A load manipulator's arm turns on a fixed upright post. This part holds the post's foot and passes 12.6 kNm of bending down to a structural steel flange on the column. Measured from its top face, the post's 120.1 mm seat reaches 132 mm down, with a 3 mm fillet under a 132 mm collar that rests on the face; a brake disc lies on the same face, held by six M8 screws on a 150 mm circle against 350 Nm; and the flange's seat is 137 mm below. The flange's screws leave a space 215 mm across. 150 are needed a year.

The piece joins a steel flange for good, so I make it of weldable S355, turned from hollow bar, 137 mm long. The bore is 120 mm, which gives the post 0.1 mm of press. Over 132 mm of seat the bending presses the bore by at most 6 × 12.6 kNm / (120 × 132²) = 36 MPa.

The disc's screws set the outside. Six M8 threads on a 150 mm circle end at 158 mm, and 168 mm leaves 5 mm of steel beyond them. That tube has a section modulus of 344 cm³, so 12.6 kNm bends it by 37 MPa, and it stays well inside the flange's screws.

A 3.5 mm chamfer at the mouth of the bore clears the post's 3 mm fillet, so that the collar sits down on the face.

The part in FreeCAD (millimetres):

```python
"""Neck."""

import math
import FreeCAD as App
import Part
from FreeCAD import Vector

Z = Vector(0, 0, 1)
DOWN = Vector(0, 0, -1)
PITCH = {8: 1.25}
TAP_DRILL = {8: 6.8}
COLUMN_TOP = 2735
NECK_FLANGE_T = 28
NECK_D = 168
NECK_SINK = 3
NECK_TOP = 2897
NECK_PCD = 150
POST_SEAT_D = 120
NECK_FILLET = 3


def polar(radius, angle):
    return radius * math.cos(math.radians(angle)), radius * math.sin(math.radians(angle))


def circle_of(count, pcd, z, start=0):
    return [Vector(*polar(pcd / 2, start + 360 * k / count), z) for k in range(count)]


def turned(*corners):
    """Half the section of a round piece: corners (diameter, z), or (diameter, z, chamfer)."""
    points = [Vector(c[0] / 2, 0, c[1]) for c in corners]
    outline = []
    for k, corner in enumerate(corners):
        point = points[k]
        if len(corner) > 2:
            for other in (points[k - 1], points[(k + 1) % len(points)]):
                outline.append(point + (other - point).normalize() * corner[2])
        else:
            outline.append(point)
    return Part.Face(Part.makePolygon(outline + outline[:1]))


def bore(d, depth, *places):
    """Flat-bottomed, down from places on the face."""
    return [Part.makeCylinder(d / 2, depth, place, DOWN) for place in places]


def drill(d, depth, *places):
    """Blind, ending in a point of 118 degrees."""
    points = [Part.makeCone(d / 2, 0, 0.3 * d, place + DOWN * depth, DOWN) for place in places]
    return bore(d, depth, *places) + points


def tap(d, depth, *places):
    return bore(d, depth, *places) + drill(TAP_DRILL[d], depth + 3 * PITCH[d], *places)


foot = COLUMN_TOP + NECK_FLANGE_T - NECK_SINK - NECK_TOP
section = turned((POST_SEAT_D, foot), (NECK_D, foot, 1), (NECK_D, 0, 1), (POST_SEAT_D, 0, NECK_FILLET + 0.5))
neck = section.revolve(Vector(0, 0, 0), Z, 360)
neck = neck.cut(tap(8, 14, *circle_of(6, NECK_PCD, 0))).removeSplitter()

result = neck
Part.show(result)
```
